This is the top platform of a small round classroom robot, 20,000 a year, and it carries up to 5 N of boards and batteries near its middle while the works below stay visible. Measured from its centre, with +X to the robot's rear and +Y to its right, it rests on four hexagonal pillars, 4.7 mm across flats and tapped M3, at (±39, ±32.5) mm; known boards take M3 screws at (25.5, 25.5), (-15.5, -23.5), (32.3, -19.6) and (30.5, -24.2), other boards change each season, and leads come up through the middle. It must stay inside a 155 mm circle, so that the robot can turn in its lane.

The changing boards rule out a mould, and the works must show, so I laser-cut the deck from 2.5 mm clear acrylic. It is a 134 mm disc, inside the 155 mm allowed.

Eight 3.2 mm holes take the pillar and board screws. For boards not yet known there are 18 slots, 3.5 mm wide, which pass an M3 screw or a cable tie anywhere along their length. Two slots on the left are shorter, to leave material round the board holes there. A 19 mm hole in the middle passes the leads, and two 4 mm holes sit near the front rim.

The weakest section between the pillars runs across the middle, where slots and cable hole leave 42 mm of sheet. With 5 N at mid-span between the pillars, the moment is 5 x 78 / 4 = 98 N mm and the stress 98 / (42 x 2.5² / 6) = 2.2 MPa, which is low for acrylic.

The part in CadQuery (millimetres):

```python
"""Upper deck."""

import cadquery as cq

M3_HOLE = 3.2
PILLAR_X, PILLAR_Y = 39, 32.5
SHEET = 2.5
UPPER_D, UPPER_CABLE_D, SLOT_W = 134, 19, 3.5
MIDDLE_SLOTS = [(-59.5, 42.5), (-53, 42.5), (-38, 42.5), (44.5, 42.5)]  # x, length
RIGHT_SLOTS = [(-24, 20, 56.5), (-14, 20, 56.5), (-1, 20, 56.5), (9.5, 20, 56.5), (19.2, 14.5, 56.5), (32.3, 19, 51.5), (59, 12.5, 22)]  # x, from y, to y
LEFT_SLOTS = [(-24, 20, 56.5), (-14, 29.5, 56.5), (-1, 20, 56.5), (9.5, 20, 56.5), (19.2, 14.5, 56.5), (32.3, 30, 51.5), (59, 12.5, 22)]
BOARD_HOLES = [(25.5, 25.5), (-15.5, -23.5), (32.3, -19.6), (30.5, -24.2)]
RIM_HOLE_X, RIM_HOLE_Y, RIM_HOLE_D = -52.5, 35, 4
PILLARS = [(a * PILLAR_X, b * PILLAR_Y) for a in (-1, 1) for b in (-1, 1)]

deck = cq.Workplane("XY").circle(UPPER_D / 2).circle(UPPER_CABLE_D / 2).extrude(SHEET)

for x, length in MIDDLE_SLOTS:
    deck = deck.pushPoints([(x, 0)]).slot2D(length, SLOT_W, 90).cutBlind(SHEET)

for side, slots in ((1, RIGHT_SLOTS), (-1, LEFT_SLOTS)):
    for x, start, end in slots:
        deck = (
            deck.pushPoints([(x, side * (start + end) / 2)])
            .slot2D(end - start, SLOT_W, 90)
            .cutBlind(SHEET)
        )

deck = deck.pushPoints(PILLARS + BOARD_HOLES).circle(M3_HOLE / 2).cutBlind(SHEET)
deck = (
    deck.pushPoints([(RIM_HOLE_X, RIM_HOLE_Y), (RIM_HOLE_X, -RIM_HOLE_Y)])
    .circle(RIM_HOLE_D / 2)
    .cutBlind(SHEET)
)

result = deck
```
